A robot parks over a dock whose two sprung tips press up against its underside. This part is the robot's half of one pole.
- It sits in an insulating acetal block, 20 mm thick, with upright 12 mm bores 42 mm apart.
- The touching face lies 7 mm below the block, 31 mm above the floor.
- Tips slide in from the front and may end 8 mm off centre.
- 20 A for hours; the circuit is fused at 25 A.
- On top, a cable lug for M5, 12 mm wide and 2 mm thick, is connected.
- Dirt, mop water and thousands of dockings.
- 600 a year.

Twenty amps for hours make the joints matter more than the metal between them. I turn the contact from copper and nickel-plate it against wear and tarnish.

The head is 32 mm across, which leaves 10 mm between the two poles. Its face is flat over 20 mm, so a tip that is 8 mm off still lands on it. A cone round the face rises 3.5 mm, and the tips ride up it instead of catching an edge.

The shank is 12.05 mm, a press fit in the 12 mm bore, with a chamfer to start it. It is 20.2 mm long and so stands 0.2 mm above the block. The lug is then clamped on copper alone; if it also pressed on the acetal, creep would loosen the joint. An M5 thread, 12 mm deep, takes its screw. Round the thread about 94 mm² of copper remain, or 0.2 A/mm².

CAD program (OpenSCAD, mm):

```openscad
// Charging contact. Its shank stands proud of the block, so that the lead's lug is clamped on copper alone.

$fn = 96;

PITCH = 0.8;  // M5
CORE = 4.2;
LEAD_IN = 0.5;
CONTACT_BLOCK = [104, 44, 20];
CONTACT = [32, 20, 7];  // across, across its face, high
CONTACT_SHANK = 12;
CONTACT_GRIP = 0.05;
CONTACT_PROUD = 0.2;
CONTACT_TOP = CONTACT_BLOCK[2] + CONTACT_PROUD;
eps = 0.01;

// Cuts a thread's hole down from z = 0. Blind threads are drilled three pitches deeper.
module tap(d, depth) {
    translate([0, 0, -depth])
        cylinder(d = d, h = depth + 0.5);
    translate([0, 0, -depth - 3 * PITCH])
        cylinder(d = CORE, h = 3 * PITCH + eps);
}

module contact() {
    r = CONTACT[0] / 2;
    face = CONTACT[1] / 2;
    h = CONTACT[2];
    shank = (CONTACT_SHANK + CONTACT_GRIP) / 2;

    difference() {
        rotate_extrude()
            polygon([
                [0, -h],
                [face, -h],
                [r, -h / 2],
                [r, 0],
                [shank, 0],
                [shank, CONTACT_TOP - LEAD_IN],
                [shank - LEAD_IN, CONTACT_TOP],
                [0, CONTACT_TOP]
            ]);
        translate([0, 0, CONTACT_TOP])
            tap(5, 12);
    }
}

contact();
```
